- Socket that carries cell current from a lead to a plug pin each time a lid is closed. Datum: its mouth.
- Pin: head 3.7 mm across, reaching 12.25 mm in. A sleeve spring on it, 4.25 at its widest, must be pressed in by 0.125 mm a side.
- It should also take a standard 4 mm plug, 19 mm long.
- Lead: 0.75 mm² stranded copper, soldered in at the far end.
- Soft PVC is moulded round contact and lead. It must hold the contact against 17 N along the axis, either way.
- Room inside the PVC: 7 mm across, 30 long.
- 0.32 A, up to 159 V; salty vapour.
- Two per unit, so 3,000 a year.

Pressing a 4.25 mm spring in by 0.125 mm a side sets the bore at 4.0 mm, and its size governs both grip and contact. It is reamed. Brass C360 suits turning, drilling and reaming in one set-up, and gilding protects it from the vapour.

The bore is 19.5 mm deep, enough for the 19 mm plug. A 0.5 mm chamfer at the mouth leads pin and spring in. Outside, 6 mm leaves a wall of 1 mm.

A 2 mm hole runs on from the bore to the far end at 26 mm and serves as the solder cup for the strand.

The PVC grips a groove 2 mm wide and 5 mm in diameter. It starts at 21.5 mm, beyond the bore, where 1.5 mm of brass remains round the small hole; over the bore it would leave 0.5. Its shoulder has π/4 x (6² - 5²) = 8.6 mm², so 17 N presses on the PVC with 2.0 MPa.

The part in FreeCAD (millimetres):

```python
"""Lid contact. A 4 mm socket with a solder cup; the groove keys it in its grip."""

import FreeCAD as App
import Part
from FreeCAD import Vector

CONTACT_D = 6
CONTACT_L = 26
CONTACT_BORE = 4
CONTACT_DEPTH = 19.5
CUP_D = 2
GROOVE_Z = 21.5
GROOVE_W = 2
GROOVE_D = 5


def turned(*profile):
    """A round piece from its (radius, z) outline."""
    points = [Vector(radius, 0, z) for radius, z in profile]
    face = Part.Face(Part.makePolygon(points + points[:1]))
    return face.revolve(Vector(0, 0, 0), Vector(0, 0, 1), 360)


r, bore = CONTACT_D / 2, CONTACT_BORE / 2

result = turned((bore + 0.5, 0), (r, 0), (r, GROOVE_Z), (GROOVE_D / 2, GROOVE_Z), (GROOVE_D / 2, GROOVE_Z + GROOVE_W), (r, GROOVE_Z + GROOVE_W), (r, CONTACT_L),
                (CUP_D / 2, CONTACT_L), (CUP_D / 2, CONTACT_DEPTH + 0.6), (bore, CONTACT_DEPTH), (bore, 0.5))
Part.show(result)
```
